- Joins bottom plate and deck on one side of a 75 kg indoor robot and carries a suspension arm. 4,000 a year; no welding.
- Datum: y back from the axle, z up from the floor.
- Bottom plate: top at z 36, M6 screws at y ±67. Deck: underside at z 195, M6 at y ±67 and ±148. Both are 3 mm thick, with slots 13.2 × 10.4 at y ±85.
- Arm: 12 f7 pin at y −85, z 56, held here, between bush faces 11.2 apart; side play 0.2. Its slot round the leg, 13.2 wide with round ends, from y −102.6 to −24.4 and up to z 100, swings with it: front end up 6°, down 11°. Load 250 N, jolts 750 N in any direction along the frame.
- Strut: 6 mm pin at y −40, z 180; 32 wide up to z 171.
- Rear caster plate: top at z 108, M6 at y 111 and 127. The wheel sweeps 52.5 round y 159.
- Brake-knob plate: face at y 189, M4 at z 114 and 124.
- Leads cross under the deck at y 114 to 130 and −110 to −125.

The plates bolt to this part's edges, so I take 12 mm S235 plate: an M6 thread then keeps at least 2.5 mm of steel on each side. A laser cuts the outline, a boom under the deck with two legs and a foot over the rear caster. Tenons 10 long and 2.5 high drop into the plates' slots and locate the frame without welding.

Rolled plate varies by more than the 0.2 mm of side play, so the front leg is milled on both faces to 11 mm up to z 70. The pin hole is reamed, and an M5 threaded hole from below takes a set screw that holds the pin.

The leg is narrowest at 29 mm, where it is cut back for the arm's swing. A 750 N jolt acts 74 mm below the top of that neck: 750 × 74 / (12 × 29² / 6) = 33 MPa, far below yield.

A recess 38 wide clears the strut. Two notches, 30 × 15, pass the leads. The rear leg ends at y 95, 11.5 mm short of the caster's sweep.

The part in FreeCAD (millimetres):

```python
"""Side frame. A boom under the deck, with two legs down to the bottom plate and a foot over the rear caster. The front leg carries the arm's pivot."""

import math
import FreeCAD as App
import Part
from FreeCAD import Vector

PLATE_T = 3
BOTTOM_Z = 33
DECK_Z = 195
SIDE_T, BOOM_Z, BOOM_END_Y, LEG_Y, FOOT_H, TOE_Y = 12, 160, 158, (59, 95), 22, 189
SEAT_W = 11
SEAT_TOP_Z = 70
TENON_Y, TENON, LEG_SCREW_Y, BOOM_SCREW_Y, EDGE_THREAD_L = 85, (10, 2.5), 67, 148, 15
CABLE_NOTCHES, NOTCH_Z = [(-138, -108), (108, 138)], 180
PIVOT = (-TENON_Y, 56)
PIVOT_D = 12
ARM_Z = (45, 100)
STRUT_Y = -40
STRUT_Z = (60, 180)
STRUT_PIN_D = 6
CASTER_H = ARM_Z[1]
CASTER_PAD = (74, 82, 8)
PAD_SCREW_Y = (111, 127)
BOTTOM_TOP = BOTTOM_Z + PLATE_T
FOOT_Z = CASTER_H + CASTER_PAD[2]
PITCH = {3: 0.5, 4: 0.7, 5: 0.8, 6: 1, 8: 1.25}
SIDES = (-1, 1)
UP = Vector(0, 0, 1)
DOWN = Vector(0, 0, -1)
RIGHT = Vector(1, 0, 0)
FRONT = Vector(0, -1, 0)


def slope(degrees):
    return math.tan(math.radians(degrees))


def about(middle, size):
    return (middle - size / 2, middle + size / 2)


def block(x, y, z):
    size = [abs(b - a) for a, b in (x, y, z)]
    return Part.makeBox(*size, Vector(min(x), min(y), min(z)))


def peg(where, way, d, length):
    """A round boss or hole along way."""
    return Part.makeCylinder(d / 2, length, Vector(*where), way)


def prism(x, corners, length, r):
    """Extrudes (y, z) corners, rounded by r, along x."""
    points = [Vector(x, y, z) for y, z in corners]
    arcs = []
    for i, p in enumerate(points):
        a = (points[i - 1] - p).normalize()
        b = (points[(i + 1) % len(points)] - p).normalize()
        half = a.getAngle(b) / 2
        inward = (a + b).normalize()
        run = r / math.tan(half)
        arcs.append((p + a * run, p + inward * (r / math.sin(half) - r), p + b * run))
    edges = []
    for i, arc in enumerate(arcs):
        edges.append(Part.LineSegment(arcs[i - 1][2], arc[0]).toShape())
        edges.append(Part.Arc(*arc).toShape())
    return Part.Face(Part.Wire(edges)).extrude(Vector(length, 0, 0))


LEG_SCREWS = [s * LEG_SCREW_Y for s in SIDES]
DECK_SCREWS = LEG_SCREWS + [s * BOOM_SCREW_Y for s in SIDES]
TOE_SCREW_Z, TOE_THREAD_L = about(FOOT_Z + FOOT_H / 2, 10), 8


def tapped(where, way, d, depth):
    """A blind thread, with the tap drill's hole and point beyond it."""
    point = Vector(*where)
    r, end = (d - PITCH[d]) / 2, depth + 3 * PITCH[d]
    thread = Part.makeCylinder(d / 2, depth, point, way)
    drill = Part.makeCylinder(r, end - depth, point + way * depth, way)
    tip = Part.makeCone(r, 0, r * slope(20), point + way * end, way)
    return thread.fuse(drill).fuse(tip)


def edge_threads():
    """The M6 holes in a side frame's edges, for deck, bottom plate and rear caster pad."""
    return [((0, y, z), way) for points, z, way in ((DECK_SCREWS, DECK_Z, DOWN), (LEG_SCREWS, BOTTOM_TOP, UP), (PAD_SCREW_Y, FOOT_Z, UP)) for y in points]


machined = True

lug_z, recess_y, throat_y = STRUT_Z[1] - 7, 2 * STRUT_Y + LEG_Y[0], PIVOT[0] - 3
rear = [(LEG_Y[0], BOTTOM_TOP), (LEG_Y[1], BOTTOM_TOP), (LEG_Y[1], FOOT_Z), (TOE_Y, FOOT_Z), (TOE_Y, FOOT_Z + FOOT_H), (BOOM_END_Y, FOOT_Z + FOOT_H), (BOOM_END_Y, DECK_Z)]
notches = [p for a, b in CABLE_NOTCHES[::-1] for p in ((b, DECK_Z), (b, NOTCH_Z), (a, NOTCH_Z), (a, DECK_Z))]
front = [(-BOOM_END_Y, DECK_Z), (-BOOM_END_Y, BOOM_Z + 10), (throat_y, FOOT_Z + FOOT_H), (throat_y, CASTER_H - 5), (-LEG_Y[1], SEAT_TOP_Z + 2), (-LEG_Y[1], BOTTOM_TOP), (-LEG_Y[0], BOTTOM_TOP)]
arch = [(-LEG_Y[0], lug_z), (recess_y, lug_z), (recess_y, BOOM_Z), (LEG_Y[0], BOOM_Z)]

frame = prism(-SIDE_T / 2, [*rear, *notches, *front, *arch], SIDE_T, 3)
tenons = [
    block(about(0, SIDE_T), about(s * TENON_Y, TENON[0]), z)
    for z in ((DECK_Z, DECK_Z + TENON[1]), (BOTTOM_TOP - TENON[1], BOTTOM_TOP))
    for s in SIDES
]
frame = frame.multiFuse(tenons).removeSplitter()
if machined:
    for s in SIDES:
        frame = frame.cut(block((s * SEAT_W / 2, s * SIDE_T), (-BOOM_END_Y, 0), (0, SEAT_TOP_Z)))
    for point, way in edge_threads():
        frame = frame.cut(tapped(point, way, 6, EDGE_THREAD_L))
    for z in TOE_SCREW_Z:
        frame = frame.cut(tapped((0, TOE_Y, z), FRONT, 4, TOE_THREAD_L))
    frame = frame.cut(peg((-SIDE_T / 2, *PIVOT), RIGHT, PIVOT_D, SIDE_T))
    frame = frame.cut(peg((0, *PIVOT), DOWN, 5, PIVOT[1] - BOTTOM_Z))
    frame = frame.cut(peg((-SIDE_T / 2, STRUT_Y, STRUT_Z[1]), RIGHT, STRUT_PIN_D + 0.1, SIDE_T))

result = frame.removeSplitter()
Part.show(result)
```
